Each instrument has three of these finger knobs, 600 a year in all. A knob turns a 3 mm steel shaft that sets a slide, and its drag keeps the slide where it was left. Heights are from the top of the washer under the knob.

- Shaft: M3 x 0.5 thread, ending at 9.5 mm. Its plain journal ends 0.3 mm below the knob, so no shoulder stops the knob at its working height.
- Wave washer: 9 mm across. It gives 20 N when pressed to 0.5 mm, and lies on a fixed 9.5 mm boss.
- The knob's height on the shaft sets that pressure. It must be adjustable for wear and then stay put.
- A parallel knob stands 20.8 mm away, axis to axis. Fingers need 6 mm between the two.
- At the end of its travel, a slide runs in beside the foot of two of the three knobs. It comes to 5.8 mm from the knob's axis, and its highest part, a screw head, reaches 4.4 mm.
- Fingers force it with up to 20 N at the rim, both ways.
- Laboratory use, with damp gloves.

Drag and grip are both set by how the knob sits on its shaft. An M3 thread runs right through it. The knob is screwed down until the washer is at its working height, and then an M3 x 5 set screw from the top jams against the shaft's end. Backing off that screw lets the knob follow up to 0.3 mm of wear, until it meets the journal.

This gives the length of 15 mm: 9.5 mm of shaft, 5 mm of set screw, and 0.5 mm to keep the screw below the surface.

The lower 5.2 mm is a plain 11 mm neck, which covers the washer and lets the slides pass, with 0.3 mm to spare at its side and 0.8 mm under the grip. A 13 mm grip down to the washer would strike them. Above it the grip is 13 mm across, with 20 round flutes 0.35 mm deep for gloved fingers. That leaves 7.8 mm to the next knob, and 20 N at the rim gives 0.13 N m.

It is turned from 6061-T6 aluminium bar, fluted, and anodised gloss black.

The model, in build123d:

```python
"""Coarse knob. Screwed down on its wave washer, and jammed there by a set screw against the shaft's end."""

from dataclasses import dataclass
from math import radians, tan
from build123d import *

NZ = (0, 0, -1)
ON_FACE = (Align.CENTER, Align.CENTER, Align.MIN)
PITCH = {1.6: 0.35, 2: 0.4, 2.5: 0.45, 3: 0.5}  # ISO metric coarse
DRILL_POINT = 140
EDGE = 0.3  # broken edges and lead-ins


@dataclass(frozen=True)
class Bore:
    """A hole that starts at a point and runs into the piece."""

    at: tuple
    into: tuple
    d: float
    depth: float
    pitch: float = 0  # tapped
    blind: bool = False  # ends in the drill's point
    floor: bool = False  # ends on a flat floor or step
    reamed: bool = False
    sink: float = 0  # diameter of a 90 degree countersink
    counterbore: tuple = (0, 0)  # diameter, depth
    lead: float = 0  # chamfer at the mouth
    point: float = DRILL_POINT

    @property
    def core(self):
        return round(self.d - self.pitch, 2)

    @property
    def drilled(self):
        """Depth of the drill's full diameter."""
        return self.depth + 1.6 * self.pitch * self.blind

    @property
    def cones(self):
        """Diameter and depth of each 90 degree cone."""
        mouth = (self.counterbore[0] or self.d) + 2 * self.lead
        return [cone for cone, has in (((self.sink, self.counterbore[1]), self.sink), ((round(mouth, 2), 0), self.lead)) if has]

    @property
    def seat(self):
        """Where a screw's head bears."""
        return Plane(Vector(self.at) + Vector(self.into) * self.counterbore[1], z_dir=-Vector(self.into)).location


def tapped_through(at, into, d, depth, pitch=None, **more):
    return Bore(at, into, d, depth, pitch or PITCH[d], **more)


def point_length(d, angle=DRILL_POINT):
    return d / 2 / tan(radians(angle / 2))


def drill(bores):
    for bore in bores:
        with Locations(Plane(bore.at, z_dir=bore.into)):
            Cylinder(bore.d / 2, bore.depth, align=ON_FACE, mode=Mode.SUBTRACT)
            if bore.counterbore[0]:
                Cylinder(bore.counterbore[0] / 2, bore.counterbore[1], align=ON_FACE, mode=Mode.SUBTRACT)
            for d, depth in bore.cones:
                with Locations((0, 0, depth)):
                    Cone(d / 2, 0, d / 2, align=ON_FACE, mode=Mode.SUBTRACT)
            if bore.blind:
                Cylinder(bore.core / 2, bore.drilled, align=ON_FACE, mode=Mode.SUBTRACT)
                with Locations((0, 0, bore.drilled)):
                    Cone(bore.core / 2, 0, point_length(bore.core, bore.point), align=ON_FACE, mode=Mode.SUBTRACT)


def outline(plane, points):
    """A sketch through the corners (u, v); a third number rounds that corner."""
    with BuildSketch() as flat:
        Polygon(*[p[:2] for p in points], align=None)
        for u, v, radius in (p for p in points if len(p) == 3):
            fillet(flat.vertices().sort_by_distance((u, v, 0))[0], radius)
    return plane * flat.sketch


def turned(profile, mode=Mode.ADD):
    """A round body about z, from its (diameter, z) corners."""
    corners = [(0, profile[0][1]), *[(d / 2, z) for d, z in profile if d], (0, profile[-1][1])]
    revolve(outline(Plane.XZ, corners), Axis.Z, mode=mode)


def band(d, z0, z1, low=EDGE, high=EDGE):
    """Profile corners of one diameter, with a chamfer at each end that has one."""
    return [*([(d - 2 * low, z0), (d, z0 + low)] if low else [(d, z0)]), *([(d, z1 - high), (d - 2 * high, z1)] if high else [(d, z1)])]


@dataclass(frozen=True)
class Grip:
    """A band round z with straight, round-bottomed flutes."""

    d: float
    low: float
    high: float
    flutes: int
    flute_d: float = 1
    depth: float = 0.14

    @property
    def circle(self):
        """Radius of the flutes' axes."""
        return (self.d + self.flute_d) / 2 - self.depth

    def band(self, low=EDGE, high=EDGE):
        return band(self.d, self.low, self.high, low, high)


def fluted(grip):
    with Locations((0, 0, grip.low)), PolarLocations(grip.circle, grip.flutes):
        Cylinder(grip.flute_d / 2, grip.high - grip.low, align=ON_FACE, mode=Mode.SUBTRACT)


SHAFT_D = 3
COARSE_NECK_D, COARSE_NECK_L, COARSE_KNOB_L = 11, 5.2, 15
COARSE_GRIP = Grip(13, COARSE_NECK_L, COARSE_KNOB_L, 20, 2, 0.35)
COARSE_KNOB_PROFILE = band(COARSE_NECK_D, 0, COARSE_NECK_L, 0.2, 0) + COARSE_GRIP.band(0.6, 0.4)
COARSE_KNOB_THREAD = tapped_through((0, 0, COARSE_KNOB_L), NZ, SHAFT_D, COARSE_KNOB_L)

with BuildPart() as part:
    turned(COARSE_KNOB_PROFILE)
    fluted(COARSE_GRIP)
    drill([COARSE_KNOB_THREAD])

result = part.part
```
